Gas leaves and enters a vacuum oven's chamber through this connection, which joins a copper line to the chamber's rear wall. The wall is 5 mm stainless 304 with a 10.2 mm hole, runs at up to 160 °C, and is covered outside by 25 mm of insulation with a 25 mm hole round the connection. The line is 6.35 mm tube with a 7/16-24 compression nut and captive sleeve, which seats in a 60° cone, and the nut must be turned from behind the insulation. The joint to the wall must be gas-tight at 1 mbar, the passage 3.5 mm or wider, and water vapour must not corrode it. Each oven has two, so 1,000 a year.

The stub is turned from 304 bar, the wall's own grade, so it can be welded in without a filler mismatch and needs no plating against water vapour.

A 10 mm spigot, 5 mm long, fills the wall's hole and ends flush inside. The 14 mm body behind it gives a 2 mm shoulder that sets the depth and leaves an edge to weld round. The body is 26 mm long, so the thread begins 1 mm outside the 25 mm insulation and a spanner reaches the nut.

The port has 12 mm of 7/16-24 thread with a relief at its root. Inside are the 60° cone and a 6.45 mm socket, which takes the tube 8 mm deep and stops it on a step. A 4 mm bore runs right through.

The part in build123d (millimetres):

```python
"""Port stub."""

from math import ceil, radians, tan
from build123d import *

WALL = 5
STUB_D, STUB_L, STUB_SPIGOT = 14, 26, 10
SOCKET_D = 6.45
ORIFICE = 4
PORT_D, PORT_PITCH, PORT_L, PORT_DEPTH, PORT_MOUTH = 11.11, 1.058, 12, 8, 8  # 1/4 inch compression port, 7/16-24
PORT_CONE = (PORT_MOUTH - SOCKET_D) / 2 / tan(radians(30))
SUB = Mode.SUBTRACT


def rod(d, z0, z1, mode=Mode.ADD):
    with Locations((0, 0, (z0 + z1) / 2)):
        Cylinder(d / 2, abs(z1 - z0), mode=mode)


def turned(*points, mode=Mode.ADD):
    """Revolves an outline of (radius, z)."""
    with BuildSketch(Plane.XZ) as section:
        Polygon(*points, align=None)
    revolve(section.sketch.faces(), Axis.Z, mode=mode)


def relief(d, pitch):
    """Diameter and width of a thread's relief groove."""
    return round(d - 1.4 * pitch, 1), ceil(15 * pitch) / 10


def thread(d, pitch, root, tip, relieved=True):
    """A male thread, chamfered at its tip; at its root it is relieved, or runs out."""
    way = 1 if tip > root else -1
    neck, width = relief(d, pitch)
    start = [(neck / 2, root), (neck / 2, root + way * width), (d / 2, root + way * width)] if relieved else [(d / 2, root)]
    turned((0, root), *start, (d / 2, tip - way * 0.6 * pitch), (d / 2 - 0.6 * pitch, tip), (0, tip))


def tube_port(root, way):
    tip = root + way * PORT_L
    thread(PORT_D, PORT_PITCH, root, tip)
    turned((0, tip), (PORT_MOUTH / 2, tip), (SOCKET_D / 2, tip - way * PORT_CONE),
           (SOCKET_D / 2, tip - way * PORT_DEPTH), (0, tip - way * PORT_DEPTH), mode=SUB)


with BuildPart() as stub:
    rod(STUB_SPIGOT, -WALL, 0)
    rod(STUB_D, 0, STUB_L)
    tube_port(STUB_L, 1)
    rod(ORIFICE, -WALL, STUB_L + PORT_L, SUB)

result = stub.part
```
